The electrics in the base of a bench robot lie under two identical lids, one on each side of the centre bed, which a technician must be able to open without lifting anything else off. Each lid lies between two facing grooves, 2 mm high and 3 mm deep, whose bottoms are 142 mm apart. Counted from the deck's front edge (y 0), the outer groove starts at about y 0 and the inner one at y 10; a fixed lip covers the first 10 mm, and both grooves are open at the rear. There the rear panel's outer face stands at y 501.5, with M4 threads 55 mm either side of the lid's middle and 9.5 mm below the grooves' lower faces. Between the grooves the panel's top edge lies 1.8 mm below those faces; a notch for the lid's earth terminal goes down to 15.3 mm below them, from 8 mm on the bed's side of the lid's middle to 34 mm on the other. The lid must end behind y 0, carry a leaning hand of about 100 N, and have its own earth connection, as mains wiring lies below. We need 600 a year.

With a fixed lip in front and grooves at both sides, the lid can only slide out to the rear, so I make it a drawer-like sheet with one flange. It is laser-cut from 1.5 mm DC01, bent once and powder coated.

The sheet is 140.8 mm wide. That leaves 0.6 mm to each groove's bottom and still 2.4 mm of bearing on each side. In height 0.5 mm remains for paint and a slight bow. A hand's 100 N in the middle, spread over a strip as wide as the span, gives about 70 MPa and 0.7 mm of sag, so the sheet needs no stiffeners.

The flange turns down 19 mm and lies on the rear panel's outer face. Two 4.5 mm holes at ±55 take its screws, and a third hole in the middle takes the earth screw. Round this hole a spot 12 mm across on the flange's inner face is masked before coating, so that the earth terminal's toothed washer lies on bare steel. The front edge ends at y 0.2, under the lip, so nothing falls in there.

CAD program (CadQuery, mm):

```python
"""Deck panel. A lid that slides out to the rear; origin on the outside of its bend. The middle hole takes its earth screw."""

import cadquery as cq

HALF = 220
DEPTH = 500
SHEET, BEND = 1.5, 1.5  # casing sheet and its inside bend radius
SIDE_TOP = 27
GROOVE_DEEP = 3
DECK_FLANGE, DECK_FIX, DECK_FIX_DOWN = 19, (-55, 55), 11  # the deck panels' rear flange and its screws
BED_HALF = 57
DECK_X = (BED_HALF - GROOVE_DEEP + 0.6, HALF - SIDE_TOP + GROOVE_DEEP - 0.6)
DECK_END = 0.2 - DEPTH - 2 * SHEET
CLEARANCE = {3: 3.4, 4: 4.5, 5: 5.5, 6: 6.6}

width = DECK_X[1] - DECK_X[0]
outer = BEND + SHEET

# The section of the bent sheet, outer face first
panel = (
    cq.Workplane("YZ")
    .moveTo(0, -DECK_FLANGE)
    .lineTo(0, -outer)
    .tangentArcPoint((-outer, outer))
    .lineTo(DECK_END, 0)
    .lineTo(DECK_END, -SHEET)
    .lineTo(-outer, -SHEET)
    .tangentArcPoint((BEND, -BEND))
    .lineTo(-SHEET, -DECK_FLANGE)
    .close()
    .extrude(width / 2, both=True)
)

# Screw holes through the rear flange
holes = (
    cq.Workplane("XZ")
    .pushPoints([(x, -DECK_FIX_DOWN) for x in (0, *DECK_FIX)])
    .circle(CLEARANCE[4] / 2)
    .extrude(SHEET)
)

result = panel.cut(holes)
```
